Under full vacuum a 47 mm filter membrane would sag and tear, so it needs a stiff, open support. The support lies in a glass well 39.6 mm across and 2.15 mm deep, on a 0.5 mm soft ring round a 36 mm opening. A disc of 100 mesh stainless wire cloth, 39 mm across and 0.23 mm thick, is fixed on top to carry the membrane and drain it sideways. The cloth must end about 0.2 mm below the rim of the well. The funnel above has a 35 mm bore, and filtrate should pass as freely as strength allows. Load: 117 N, spread evenly. It meets water, ethanol, solvents and 121 °C steam, and is tipped out and rinsed after use. We need 4,000 a year.

Stainless 316 stands the solvents and steam, and welds to the stainless cloth round the edge. At 4,000 a year a laser cuts holes and outline in one go without a punch tool. The plate is tumbled, and passivated after welding.

- **Thickness:** the well leaves 2.15 − 0.5 − 0.23 − 0.2, about 1.2 mm. I use 1.21 mm.
- **Outside:** 39 mm, 0.3 mm a side inside the well.
- **Holes:** 37 of 4 mm, one in the centre and three rings at 5.2 mm pitch. They open 465 mm², 48% of the funnel's bore.
- **Strength:** a solid plate on the 36 mm opening would see 26 MPa. The narrowest webs are 1.2 mm in 5.2, which gives about 113 MPa against a yield near 205.

The rim outside the last holes stays 1.9 mm wide for the weld.

The model, in CadQuery:

```python
"""Screen plate."""

import math

import cadquery as cq

SCREEN_R = 19.5
SCREEN = 1.21
SCREEN_HOLE, SCREEN_PITCH, SCREEN_RINGS = 4, 5.2, 3


def screen_holes():
    places = [(n * SCREEN_PITCH, math.radians(i * 60 / n)) for n in range(1, SCREEN_RINGS + 1) for i in range(6 * n)]
    return [(0, 0)] + [(r * math.cos(a), r * math.sin(a)) for r, a in places]


holes = screen_holes()
plate = (
    cq.Workplane("XY")
    .circle(SCREEN_R)
    .extrude(SCREEN)
    .faces(">Z")
    .workplane(origin=(0, 0, 0))
    .pushPoints(holes)
    .hole(SCREEN_HOLE)
)

result = plate
```
